A machine weighing about 700 kg when filled stands on ten levelling screws. Each needs a foot between its end and a concrete workshop floor.

- The screw is M16 with a flat end, vertical. Its end stands 14 mm above the floor and turns on the foot when the machine is levelled.
- On eight of the screws a nut, 24 mm across flats, is fixed from 26 mm above the end; a spanner must reach it. On the other two it is far higher.
- The foot must stay under the screw without being fastened to it.
- Load: 1.5 kN, if only half of the feet bear.
- Floor pressure: 0.3 MPa at most.
- Coolant and chips lie around it.
- Each machine gets 13, three of them loose extras, so 2,600 a year.

Under the bare screw the floor would see 1,500 N / 201 mm² = 7.5 MPa. A round sole of 100 mm brings that down to 0.19 MPa.

The screw presses in the middle and the floor pushes back over the whole sole, so the pad bends and its sole is in tension, where grey iron is weakest. Across the middle the moment is 750 N × (21.2 − 3.4) mm = 13,400 N mm. On a section modulus of about 4,600 mm³, seat deducted, that makes an average of 3 MPa along the sole, and even a plain grey iron stands 150 MPa. So the shallow cone can be grey iron, cast in sand, sole down. The pad is 6 mm high at the rim and rises to a 34 mm boss, 20 mm high, where the screw presses. The rim has 3° of draft and the upper edges are rounded, so the pattern draws cleanly.

Only the seat is machined: a flat-bottomed hole, 16.5 mm across and 6 mm deep. It leaves 14 mm of iron under the screw, keeps the pad from walking off, and has half a millimetre of play so that the screw turns freely. The boss ends 20 mm below the fixed nut, which leaves room for the spanner.

The model, in build123d:

```python
"""Levelling pad."""

import math
from build123d import *

PAD_D, PAD_H, PAD_RIM, PAD_TOP_D, PAD_DRAFT, PAD_SEAT, PAD_SEAT_D = 100, 20, 6, 34, 3, 14, 16.5


def outline(corners):
    """A face through corners (u, v) or (u, v, radius)."""
    points, ends, edges = [Vector(*c[:2]) for c in corners], [], []
    for k, corner in enumerate(corners):
        p, r = points[k], corner[2] if len(corner) > 2 else 0
        back, on = (points[k - 1] - p).normalized(), (points[(k + 1) % len(points)] - p).normalized()
        half = math.radians(back.get_angle(on)) / 2
        ends.append((p + back * r / math.tan(half), p + on * r / math.tan(half)))
        if r:
            edges.append(Edge.make_three_point_arc(ends[-1][0], p + (back + on).normalized() * (r / math.sin(half) - r), ends[-1][1]))
    edges += [Edge.make_line(a[1], b[0]) for a, b in zip(ends, ends[1:] + ends[:1]) if (a[1] - b[0]).length > 1e-6]
    face = Face(Wire(edges))
    return face if face.normal_at().Z > 0 else -face


def pad_casting():
    with BuildPart() as pad:
        with BuildSketch(Plane.XZ):
            add(outline([(0, 0), (PAD_D / 2, 0), (PAD_D / 2 - PAD_RIM * math.tan(math.radians(PAD_DRAFT)), PAD_RIM, 2), (PAD_TOP_D / 2, PAD_H, 5), (0, PAD_H)]))
        revolve(axis=Axis.Z)
    return pad.part


with BuildPart() as pad:
    add(pad_casting())
    with Locations((0, 0, PAD_H)):
        Hole(PAD_SEAT_D / 2, PAD_H - PAD_SEAT)

result = pad.part
```
